- Carries the aileron servo in a drone's right wing, and closes the opening that it goes in by.
- Recess in the wing's underside: 46.4 mm along the chord, 67.4 mm along the span, 1.2 mm deep; four 2.2 mm tapping screws, 39.6 by 60.6 mm apart. Inside its ledge the opening is 41 by 62 mm, with 12.5 mm of room above the recess's floor; the screws' bosses, 5 mm thick, reach 6.5 mm up in its corners.
- Servo: case 23 x 12 x 27 mm, of which 2 mm are the boss round its shaft, lying on its 23 x 27 side, with its shaft pointing to the fuselage. The shaft's axis is 17.7 mm behind the recess's front edge, and the case's output face 13.2 mm from its inboard edge.
- Two lugs, 6 mm below that face, take 2.2 mm screws 28 mm apart.
- An arm 15 mm long and 2 mm thick swings out through the skin, 1.5 to 3.5 mm inboard of the shaft's datum, which is 2 mm inboard of the output face. It tapers from 7 to 4.6 mm in width, and turns up to 32 degrees forward and 25 aft.
- Peak torque 0.35 N m. Ten a year.

The servo should come out with its cover, so that it can be reached without cutting the wing. One piece of sintered PA12 does both jobs, printed with the cover flat in the bed.

The cover is 46 x 67 x 1.2 mm. Two posts rise from it beside the case, with 0.2 mm of play, and the lugs are screwed to their inboard faces. At peak torque each screw bears 0.35 / 0.028 = 12.5 N square to the cover and half the pushrod's 23 N along it, 17 N across the screw. The pushrod acts 10.5 mm inboard of the posts' faces, which adds a pull of 23 x 10.5 / 28 = 9 N on one of the screws, 19 N in all. The posts are 5.5 mm wide and 9 mm high, and their 1.8 mm pilot holes are 6.5 mm deep.

The arm passes through a slot of 19 x 3.6 mm, which leaves 0.8 mm at each side of it. Beyond the servo the cover is a bare plate, so a cross of ribs 2.5 mm high stiffens that end.

The model, in CadQuery:

```python
"""Wing servo mount right.

The origin lies on the shaft's axis, at its datum; x runs aft, y up into the wing, z towards the fuselage.
It is drawn with y down and mirrored at the end; LEFT and FORE there point aft and up.
"""

import cadquery as cq

SIDES = (1, -1)                # aft and fore post; the two slants of the ribs
GAP = 0.8
SCREW_CLEAR, SCREW_PILOT, SCREW_L = 2.4, 1.8, 6.5    # tapping screw 2.2
SERVO_CASE, SERVO_SHAFT_X = (23, 12, 27), 6          # a standard micro servo
SERVO_LUG_Z = -8
SERVO_HOLES = 28
SERVO_MID = SERVO_CASE[0] / 2 - SERVO_SHAFT_X
ARM_Z = 1.5
ARM_T = 2
COVER_T = 1.2
COVER_CORNER = 3.2
WING_COVER = (-17.5, 28.5, -56, 11)
LEFT = (1, 0, 0)
FORE = (0, -1, 0)
COVER_Y = SERVO_CASE[1] / 2 + COVER_T                # outer face of a servo's cover


def block(xs, ys, zs):
    (x0, x1), (y0, y1), (z0, z1) = sorted(xs), sorted(ys), sorted(zs)
    return cq.Workplane(origin=(x0, y0, z0)).box(x1 - x0, y1 - y0, z1 - z0, centered=False)


LUG_HOLES = [SERVO_MID + side * SERVO_HOLES / 2 for side in SIDES]


def cover_screws(cover):
    x0, x1, z0, z1 = cover
    return [(x, z) for x in (x0 + COVER_CORNER, x1 - COVER_CORNER) for z in (z0 + COVER_CORNER, z1 - COVER_CORNER)]


def cover_plate(cover):
    x0, x1, z0, z1 = cover
    holes = cq.Workplane("XZ").pushPoints(cover_screws(cover)).circle(SCREW_CLEAR / 2).extrude(-COVER_Y)
    return (
        block((x0, x1), (COVER_Y - COVER_T, COVER_Y), (z0, z1))
        .edges("|Y").fillet(1.5)
        .cut(holes)
    )


def servo_mount(cover):
    """A cover that carries the servo by its lugs, on two posts; the arm comes out through a slot."""
    floor = COVER_Y - COVER_T
    mount = cover_plate(cover)
    for x, side in zip(LUG_HOLES, SIDES):
        post = block((x - side * 2.3, x + side * 3.2), (-3, floor), (SERVO_LUG_Z - SCREW_L, SERVO_LUG_Z))
        pilot = cq.Workplane(origin=(x, 0, SERVO_LUG_Z)).circle(SCREW_PILOT / 2).extrude(-SCREW_L)
        mount = mount.union(post).cut(pilot)
    mount = mount.cut(block((-9.5, 9.5), (0, COVER_Y), (ARM_Z - GAP, ARM_Z + ARM_T + GAP)))
    free = -SERVO_CASE[2] - 4 - cover[2] - 2 * COVER_CORNER
    if free > 10:                                    # a cross of ribs stiffens the free end
        plane = cq.Plane((SERVO_MID, floor, cover[2] + 2 * COVER_CORNER + free / 2), LEFT, FORE)
        for side in SIDES:
            rib = (
                cq.Workplane(plane)
                .transformed(rotate=(0, 0, side * 27))
                .box(40, 1.2, 2.5, centered=(True, True, False))
            )
            mount = mount.union(rib)
    return mount


result = servo_mount(WING_COVER).mirror("XZ")
```
